Needed: the link between the hinge and the slim side arm of a pair of glasses, left hand, 6,000 a year.

Datum is the centre of its front end face; x outward, y rearward, z up.

- **Stop:** when open, that face meets the edge of an end piece 5 mm high, which spans x 0.8 to 1.5. The outer faces are flush.
- **Pivot:** vertical, at x −1, y −1.8. A fixed knuckle, 3 mm across, fills z −0.4 to 0.8.
- **Screw:** M1.4, 3.6 mm long from under its 2 mm head, with the first 1.6 mm plain. It enters from above and must clamp the fixed knuckle.
- **Arm:** hard-drawn steel wire, 1.6 mm thick, emerging at y 19.3 and turned 2.5° inward. Heat would soften it where it bends.
- **Load:** 1.5 N sideways on the arm, 105 mm beyond that point.
- Sweat and rain.

Stainless 304, metal injection moulded: knuckles, taper and grooves come from one tool, where milling would take many set-ups. The fork, the bores and the thread are cut afterwards, for accuracy.

The body is 3 x 5 mm, flush with the end piece. A 1.25 mm slot takes the fixed knuckle. Above it the knuckle is only 0.75 mm thick, so the screw can draw it down and make friction. Below it 1.8 mm is tapped, and 1.6 mm of thread engages.

The body tapers over 6.5 mm to a 2.1 mm neck with a socket 5 mm deep. The load puts 1.5 × 105 = 158 N mm into the socket, and a bearing pressure of 6 × 158 / (1.6 × 5²) = 24 MPa, which is little for steel. The thin neck is swaged cold onto the wire. A weld goes only to the wire's tip, at the socket's bottom, where it doesn't bend.

Five slanted grooves, 0.25 mm deep, mark the outer face.

The part in FreeCAD (millimetres):

```python
"""Left hinge block."""

import math

import FreeCAD as App
import Part
from FreeCAD import Vector

PLATE_T = 0.7  # hard-rolled strip, which springs with the temples
TOE_IN = 2.5
THREAD = 1.4
BLOCK_W, BLOCK_H, BLOCK_ROUND, BLOCK_L, TAPER_L = 3, 5, 0.6, 12.8, 6.5
NECK_D, SOCKET_L = 2.1, 5  # the taper ends in a socket, as a butt weld would soften the wire
RIBS, RIB_START, RIB_PITCH, RIB_SLANT, RIB_GAP, RIB_DEPTH = 5, 5.5, 1.85, 45, 0.6, 0.25
KNUCKLE_D, KNUCKLE_TOP, KNUCKLE_BOTTOM, KNUCKLE_GAP, PIVOT_D = 3, 1.6, -2.2, 0.3, 1.45
FORK_Z = -0.4
FORK_W = 1.25
INSIDE = BLOCK_W / 2 - PLATE_T  # inner face of the end piece
PIVOT = Vector(INSIDE - KNUCKLE_GAP - KNUCKLE_D / 2, -KNUCKLE_GAP - KNUCKLE_D / 2, 0)
WIRE_D = 1.6
LAND = 0.03  # left beside the full rounds of the neck

X, Y, Z = Vector(1, 0, 0), Vector(0, 1, 0), Vector(0, 0, 1)


def rounded(width, height, radius):
    x, z = width / 2, height / 2
    a, c = x - radius, z - radius  # centres of the rounds
    m = radius * math.sqrt(0.5)
    curves = [
        Part.LineSegment(Vector(-a, 0, -z), Vector(a, 0, -z)),
        Part.Arc(Vector(a, 0, -z), Vector(a + m, 0, -c - m), Vector(x, 0, -c)),
        Part.LineSegment(Vector(x, 0, -c), Vector(x, 0, c)),
        Part.Arc(Vector(x, 0, c), Vector(a + m, 0, c + m), Vector(a, 0, z)),
        Part.LineSegment(Vector(a, 0, z), Vector(-a, 0, z)),
        Part.Arc(Vector(-a, 0, z), Vector(-a - m, 0, c + m), Vector(-x, 0, c)),
        Part.LineSegment(Vector(-x, 0, c), Vector(-x, 0, -c)),
        Part.Arc(Vector(-x, 0, -c), Vector(-a - m, 0, -c - m), Vector(-a, 0, -z)),
    ]
    return Part.Wire([curve.toShape() for curve in curves])


def block_body(skin=0):
    """The block and its taper down to the neck, less a skin."""
    section = rounded(BLOCK_W - 2 * skin, BLOCK_H - 2 * skin, BLOCK_ROUND - skin)
    mouth = rounded(NECK_D - 2 * skin, NECK_D - 2 * skin, NECK_D / 2 - LAND - skin)
    mouth.Placement = App.Placement(Vector(0, BLOCK_L + TAPER_L, 0), App.Rotation(Z, TOE_IN))
    return Part.makeLoft([section, section.translated(Vector(0, BLOCK_L, 0)), mouth], True, True)


core = block_body(RIB_DEPTH)
block = block_body()

# slanted grooves, which wrap round the outer edges
groove = Part.makeBox(
    0.4 * BLOCK_W, RIB_GAP, 2 * BLOCK_H, Vector(0.1 * BLOCK_W, -RIB_GAP / 2, -BLOCK_H)
).rotated(Vector(0, 0, 0), X, RIB_SLANT)
for k in range(RIBS):
    block = block.cut(groove.translated(Vector(0, RIB_START + k * RIB_PITCH, 0)))
block = block.fuse(core).removeSplitter()

# two knuckles, the lower one tapped
radius = KNUCKLE_D / 2
right = PIVOT.x + radius
left = right - BLOCK_W / 2
# the flank runs from the corner at the left, straight behind the pivot, tangent to the knuckle
flank = math.acos(radius / (KNUCKLE_D - PIVOT.y))
start = Vector(right, PIVOT.y, KNUCKLE_BOTTOM)
touch = Vector(
    PIVOT.x - radius * math.sin(flank), PIVOT.y + radius * math.cos(flank), KNUCKLE_BOTTOM
)
sides = Part.makePolygon([
    start,
    Vector(right, KNUCKLE_D, KNUCKLE_BOTTOM),
    Vector(left, KNUCKLE_D, KNUCKLE_BOTTOM),
    touch,
])
nose = Part.Arc(touch, Vector(PIVOT.x, PIVOT.y - radius, KNUCKLE_BOTTOM), start).toShape()
knuckles = Part.Face(Part.Wire(sides.Edges + [nose])).extrude(
    Vector(0, 0, KNUCKLE_TOP - KNUCKLE_BOTTOM)
)
fork = Part.makeBox(
    4 * KNUCKLE_D, 2 * KNUCKLE_D, FORK_W, Vector(-2 * KNUCKLE_D, -2 * KNUCKLE_D, FORK_Z)
)
thread = Part.makeCylinder(THREAD / 2, BLOCK_H, PIVOT - Vector(0, 0, BLOCK_H / 2))
pivot_hole = Part.makeCylinder(PIVOT_D / 2, BLOCK_H, PIVOT)
socket = Part.makeCylinder(WIRE_D / 2, 2 * SOCKET_L, Vector(0, -SOCKET_L, 0), Y)
socket = socket.rotated(Vector(0, 0, 0), Z, TOE_IN).translated(Vector(0, BLOCK_L + TAPER_L, 0))

result = block.fuse(knuckles).removeSplitter()
result = result.cut(fork).cut(thread).cut(pivot_hole).cut(socket).removeSplitter()
Part.show(result)
```
